One piece must hold a panel switch's threaded bushing on its moulded body and close the middle of the top. Datum: centre of its underside, z up; mm.

- It lies on a 0.6 plate with a slot 14 x 10. Its sides pass through two notches in the plate's long edges, 19.4 long and 13.6 apart, and so locate the plate. The body is 16.1 wide.
- Body recesses for its sides: 19.4 long, walls 13.9 apart at the foot, ledge at z −12.4.
- Grip: four notches, 3.3 wide, at x ±6.2, with roofs at z −12.6, running in to y ±5.5. The body's underside is at z −14.5.
- The bushing's foot, 10.8 across, rests at z 1.9. Below it is a spigot, 9.8 across and 1.5 long, with two slots 1.82 wide, at ±x. It is swaged to 10.8 across, 0.5 high, under 0.6 of metal. The bushing must not turn.
- Load: 30 N sideways on a terminal, 20 below the bushing's foot.
- 200,000 a year.

The load puts 30 x 20 = 600 N·mm on the metal round the bushing, and the grip has to be bent in place. Both call for a ductile pressing: 0.6 mm DC01 steel, zinc plated.

A boss raises the bushing's seat by 1.3 mm. Without it, the swaged rim, 10.8 mm across, would meet the plate, whose slot is 10 mm wide. The hole is 9.9 mm and is pierced after the boss is formed. Two keys, 1.7 mm wide, enter the spigot's slots and set the bushing's direction.

The skirts are 19.0 mm long and 15.4 mm apart outside, so they lie within the body's width. They end 0.5 mm above the ledge, so the legs, not the skirts, set the grip. Each leg is 2.4 mm wide and is bent under its notch's roof at assembly, 1.3 mm clear of the underside.

The boss is the weak place under the terminal load and needs a test.

CAD program (FreeCAD, mm):

```python
"""Saddle, with its legs bent as after assembly. They are pressed straight, 2.44 mm long below the skirts."""

import math
import FreeCAD as App
import Part
from FreeCAD import Vector

BASE_H = 13.9
NOTCH_H = 1.9
SHEET, SHEET_BEND = 0.6, 0.3
SADDLE_L, SADDLE_W, SKIRT_H = 19.0, 15.4, 12.5
LEG_X, LEG_W = 6.2, 2.4
LEG_REACH = 2.0
BOSS_BLEND_D, BOSS_D, BOSS_TOP_D, BOSS_H = 13.55, 12.8, 11.5, 1.3  # at the middle of the sheet
BOSS_HOLE, KEY_W, KEY_X = 9.9, 1.7, 4.4  # two keys in the hole enter the slots of the bushing's spigot
LEG_DROP = SHEET + BASE_H - NOTCH_H  # from the saddle's underside to the roof of the notches
OUTER_BEND = SHEET_BEND + SHEET


def boss_section():
    """Half the section of the saddle's boss, from the axis out to the flat."""
    slope = math.atan2(BOSS_H, (BOSS_D - BOSS_TOP_D) / 2)
    setback = (SHEET_BEND + SHEET / 2) * math.tan(slope / 2)
    # centres of the upper and the lower bend
    x1, z1 = BOSS_TOP_D / 2 - setback, BOSS_H - SHEET_BEND
    x2, z2 = BOSS_D / 2 + setback, OUTER_BEND

    def on_bend(x, z, radius, angle=slope):
        return Vector(x + radius * math.sin(angle), 0, z + radius * math.cos(angle))

    def bend(x, z, radius):
        return Part.Arc(
            on_bend(x, z, radius, 0), on_bend(x, z, radius, slope / 2), on_bend(x, z, radius)
        ).toShape()

    def line(start, end):
        return Part.LineSegment(start, end).toShape()

    top, underside = Vector(0, 0, BOSS_H + SHEET), Vector(0, 0, BOSS_H)
    rim_top, rim_underside = Vector(BOSS_BLEND_D / 2, 0, SHEET), Vector(BOSS_BLEND_D / 2, 0, 0)
    return Part.Face(Part.Wire([
        line(top, on_bend(x1, z1, OUTER_BEND, 0)),
        bend(x1, z1, OUTER_BEND),
        line(on_bend(x1, z1, OUTER_BEND), on_bend(x2, z2, -SHEET_BEND)),
        bend(x2, z2, -SHEET_BEND),
        line(on_bend(x2, z2, -SHEET_BEND, 0), rim_top),
        line(rim_top, rim_underside),
        line(rim_underside, on_bend(x2, z2, -OUTER_BEND, 0)),
        bend(x2, z2, -OUTER_BEND),
        line(on_bend(x2, z2, -OUTER_BEND), on_bend(x1, z1, SHEET_BEND)),
        bend(x1, z1, SHEET_BEND),
        line(on_bend(x1, z1, SHEET_BEND, 0), underside),
        line(underside, top),
    ]))


def keyed_hole():
    keys = [
        Part.makeBox(KEY_W, KEY_W, 2 * BOSS_H, Vector(x, -KEY_W / 2, 0))
        for x in (-KEY_X - KEY_W, KEY_X)
    ]
    return Part.makeCylinder(BOSS_HOLE / 2, 2 * BOSS_H).cut(keys)


y, hem, sole = SADDLE_W / 2, SHEET - SKIRT_H, -LEG_DROP - SHEET


def rounded_block(width, height, radius):
    """Block standing on the level of the hem, with its two long upper edges rounded."""
    block = Part.makeBox(SADDLE_L, width, height, Vector(-SADDLE_L / 2, -width / 2, hem))
    edges = [
        edge for edge in block.Edges
        if all(abs(v.Z - hem - height) < 0.01 for v in edge.Vertexes)
        and abs(edge.Vertexes[0].Y - edge.Vertexes[1].Y) < 0.01
    ]
    return block.makeFillet(radius, edges)


inside = rounded_block(SADDLE_W - 2 * SHEET, SKIRT_H - SHEET, SHEET_BEND)
saddle = rounded_block(SADDLE_W, SKIRT_H, OUTER_BEND).cut(inside)

legs = []
for x in (-LEG_X, LEG_X):
    x0 = x - LEG_W / 2
    diagonal = Vector(0, math.sqrt(0.5), -math.sqrt(0.5))
    centre = Vector(x0, y - OUTER_BEND, sole + OUTER_BEND)
    outer = Part.Arc(
        Vector(x0, y, sole + OUTER_BEND),
        centre + diagonal * OUTER_BEND,
        Vector(x0, y - OUTER_BEND, sole),
    ).toShape()
    inner = Part.Arc(
        Vector(x0, y - OUTER_BEND, sole + SHEET),
        centre + diagonal * SHEET_BEND,
        Vector(x0, y - SHEET, sole + OUTER_BEND),
    ).toShape()
    tip = Part.makePolygon([
        Vector(x0, y - OUTER_BEND, sole),
        Vector(x0, y - LEG_REACH, sole),
        Vector(x0, y - LEG_REACH, sole + SHEET),
        Vector(x0, y - OUTER_BEND, sole + SHEET),
    ])
    root = Part.makePolygon([
        Vector(x0, y - SHEET, sole + OUTER_BEND),
        Vector(x0, y - SHEET, hem),
        Vector(x0, y, hem),
        Vector(x0, y, sole + OUTER_BEND),
    ])
    profile = Part.Wire([outer] + tip.Edges + [inner] + root.Edges)
    leg = Part.Face(profile).extrude(Vector(LEG_W, 0, 0))
    legs += [leg, leg.mirror(Vector(0, 0, 0), Vector(0, 1, 0))]
saddle = saddle.multiFuse(legs).removeSplitter()

hem_corners = [
    edge for edge in saddle.Edges
    if len(edge.Vertexes) == 2
    and all(abs(v.Z - hem) < 0.01 for v in edge.Vertexes)
    and abs(edge.Vertexes[0].X - edge.Vertexes[1].X) < 0.01
]
saddle = saddle.makeFillet(SHEET / 2, hem_corners)

# the raised boss round the bushing
boss = boss_section().revolve(Vector(0, 0, 0), Vector(0, 0, 1), 360)
saddle = saddle.cut(Part.makeCylinder(BOSS_BLEND_D / 2, SHEET)).fuse(boss).cut(keyed_hole())

result = saddle.removeSplitter()
Part.show(result)
```
